The connector panel at the back of a robot's base has a spare opening for a data socket that most customers won't order. Please close it. Taking the middle of the screw pattern as zero, the opening is 18 mm wide and 16 high, and its centre lies 4 mm below. The panel is 3 mm steel with four M3 threads right through it, at the corners of a 32 mm square. Other fittings leave you 25 mm in each direction from zero. Only stock M3 x 5 screws should be used, since wires lie behind the panel. It must keep chips out, survive a kick and stand coolant mist. It carries no other load. 1,500 a year, one per machine.

A flat square of sheet does this, laser-cut from DC01 and zinc plated against the mist. At 42 mm it leaves 5 mm from each screw to the edge and covers the opening by at least 9 mm all round, even though the opening sits 4 mm low.

The thickness follows from the screws. At 3 mm, an M3 x 5 has 2 mm of thread in the panel and ends 1 mm short of its back, so nothing touches the wires. That is also as stiff as the panel itself, so a kick won't dent it into the opening. The four holes are 3.4 mm and the corners are rounded to 3 mm, so they don't catch sleeves or cables.

The model, in CadQuery:

```python
"""Blanking plate."""

import cadquery as cq

CLEAR = {3: 3.4, 4: 4.5, 5: 5.5, 6: 6.6, 8: 9, 10: 11, 12: 13.5, 16: 17.5, 20: 22}


class PANEL:  # on the connector box, seen from behind
    blank, blank_spots = 42, (32, 32)  # over the place for a fieldbus socket


t = 3

result = (
    cq.Workplane("XY")
    .box(PANEL.blank, PANEL.blank, t, centered=(True, True, False))
    .edges("|Z")
    .fillet(3)
    .faces(">Z")
    .workplane(origin=(0, 0, t))
    .rarray(*PANEL.blank_spots, 2, 2)
    .hole(CLEAR[3])
)
```
